The panel closes the top of a toy robot's torso round its neck and ties chest and back together. Its datum is the neck's axis and the torso's top face.

- Side cases: rims 42 mm apart, with top walls 1.4 mm thick.
- Neck: 31.2 mm across. Its flange is drawn up against this panel's underside by four countersunk 2 mm screws at (±17.5, ±17.5).
- Chest: its inner face is 23 mm ahead. One screw comes through it on the centreline, 4 mm down.
- Back pack: its open front is 26 mm behind, and it rises 5 mm above the torso. A screw comes through each side wall, 34.3 mm behind the axis and 4.5 mm down. These walls' inner faces are 19.15 mm from the centreline.

Chest and pack are 1.5 mm thick, and their screws are 2 × 7 mm. A child may pull the head with 20 N. Yearly need: 30,000.

A 1.5 mm ABS plate, 41.6 mm wide, fills the gap between the side cases with 0.2 mm at each edge. It is moulded to match the shells around it.

On each side a tongue 16 mm long and 1.2 mm thick runs under the side case's top wall, with 0.1 mm between them. The panel then can't be lifted out by the head, and no screw shows there.

The neck hole is 31.5 mm. Behind it an upstand, 2.5 mm thick at its root and 1.3 at the tip, closes the part of the pack that rises above the torso.

Chest and pack need something to screw into, so three lugs hang from the panel, two of them reaching back into the pack. Each gives a 7 mm screw 5.7 mm of depth behind the 1.5 mm wall. Their holes lie across the mould's draw, which costs three slides but keeps all the fixings in one piece.

CAD program (build123d, mm):

```python
"""Top panel."""

from functools import cache
from math import radians, tan
from build123d import *

WALL = 1.5
PIN_DRAFT = 0.6
LEAD_IN = 0.3
RUN = 0.2
PILOT_D = 1.6
CLEAR_D = 2.2
HEAD_D = 3.8
SUNK_L = 7
TORSO_Y = 26
TORSO_H = 72
SEAM_X = 21
PANEL_X, PANEL_Y, ROOF = SEAM_X - RUN, TORSO_Y - WALL, TORSO_H - WALL
TONGUE_X = 23
TONGUE_T = 1.2
CHEST_SCREW_Z = 68
PACK_H = 77
PACK_SCREW, PACK_LUG_X = (32.8, 67.5), 19  # on each side of the pack
LUG_DEPTH, LUG_W = SUNK_L - WALL + 0.2, 4.4  # the top panel's lugs for the screws of chest and pack
HEAD_Y = -1.5
NECK_R = 15.6
TOP_SCREW_XY = 17.5
TOP_SCREWS = [(x * TOP_SCREW_XY, y * TOP_SCREW_XY) for x in (1, -1) for y in (1, -1)]


def outline(points, r=0):
    with BuildSketch() as s:
        Polygon(*points, align=None)
        if r:
            fillet(s.vertices(), r)
    return s.sketch


def rect(x0, x1, y0, y1, r=0):
    return outline([(x0, y0), (x1, y0), (x1, y1), (x0, y1)], r)


def prism(sketch, z0, z1, taper=0, edge=0):
    """The sketch drawn from z0 to z1, narrowing by taper, with its far edge rounded."""
    way = 1 if z1 > z0 else -1
    with BuildPart() as p:
        extrude(Pos(0, 0, z0) * sketch, abs(z1 - z0), dir=(0, 0, way))
        if taper:
            draft([f for f in p.faces() if abs(f.normal_at().Z) < 0.5], Plane((0, 0, z0), z_dir=(0, 0, way)), taper)
        if edge:
            fillet(p.edges().group_by(Axis.Z)[-1 if way > 0 else 0], edge)
    return p.part


def pad(sketch, z0, z1, taper=0, edge=0):
    add(prism(sketch, z0, z1, taper, edge))


def turned(profile):
    """A body round Z through (diameter, z) from one end to the other."""
    with BuildPart() as p:
        with BuildSketch(Plane.XZ):
            Polygon((0, profile[0][1]), *((d / 2, z) for d, z in profile), (0, profile[-1][1]), align=None)
        revolve(axis=Axis.Z)
    return p.part


def rounds(places, profile, mode=Mode.ADD):
    body = turned(profile)
    with Locations(*places):
        add(body, mode=mode)


def bores(places, d, mouth, end, taper=0, lead=LEAD_IN):
    """Holes, d across at the far end, with a lead-in at the mouth."""
    wide, step = d + 2 * abs(end - mouth) * tan(radians(taper)), lead if end > mouth else -lead
    start = [(wide + 2 * lead, mouth), (wide, mouth + step)] if lead else [(wide, mouth)]
    rounds(places, [*start, (d, end)], Mode.SUBTRACT)


def countersinks(places, face, back):
    way = 1 if face > back else -1
    rounds(places, [(HEAD_D + 0.2, face), (CLEAR_D, face - way * 0.9), (CLEAR_D, back)], Mode.SUBTRACT)


def tongues(spans, face):
    """Strips that run under the side cases' rims, from a panel's inner face."""
    for way in (1, -1):
        for low, high in spans:
            pad(rect(way * (PANEL_X - WALL), way * TONGUE_X, low, high), face, face - TONGUE_T)


def chest_screw_pilot():
    return Pos(0, -PANEL_Y - HEAD_Y, CHEST_SCREW_Z) * Rot(-90, 0, 0) * turned([(PILOT_D + 0.6, 0), (PILOT_D, LEAD_IN), (PILOT_D, LUG_DEPTH)])


def pack_screw_pilot(side):
    return Pos(side * PACK_LUG_X, PACK_SCREW[0] - HEAD_Y, PACK_SCREW[1]) * Rot(0, -side * 90, 0) * turned([(PILOT_D + 0.6, 0), (PILOT_D, LEAD_IN), (PILOT_D, LUG_DEPTH)])


@cache
def make_top_panel():
    """Drawn round the neck's axis, with Y rearward and Z up from the torso's underside, 72 mm below its top face.
    PANEL_Y and PACK_SCREW count from the torso's middle, 1.5 mm behind that axis.
    Its upstand closes the front of the back pack; chest and pack are screwed to its lugs."""
    front, rear = -PANEL_Y - HEAD_Y, PANEL_Y - HEAD_Y
    with BuildPart() as p:
        pad(rect(-PANEL_X, PANEL_X, front, rear - 0.05), ROOF, TORSO_H)
        extrude(Plane.YZ * outline([(rear - 2.6, TORSO_H), (rear - 0.05, TORSO_H), (rear - 0.15, PACK_H), (rear - 1.4, PACK_H)]), PANEL_X - 0.1, both=True)
        tongues([(-8, 8)], ROOF)
        pad(rect(-2.3, 2.3, front, front + LUG_DEPTH), ROOF, CHEST_SCREW_Z - 2.3, PIN_DRAFT)
        add(chest_screw_pilot(), mode=Mode.SUBTRACT)
        for x in (1, -1):
            ends, y = (x * (PACK_LUG_X - LUG_DEPTH), x * PACK_LUG_X), PACK_SCREW[0] - HEAD_Y
            pad(rect(*ends, rear - 1, y + LUG_W / 2), ROOF, TORSO_H)
            pad(rect(*ends, y - LUG_W / 2, y + LUG_W / 2), ROOF, PACK_SCREW[1] - 2.3, PIN_DRAFT)
            add(pack_screw_pilot(x), mode=Mode.SUBTRACT)
        bores([(0, 0)], 2 * NECK_R + 0.3, ROOF, TORSO_H)
        countersinks(TOP_SCREWS, TORSO_H, ROOF)
    return p.part


result = make_top_panel()
```
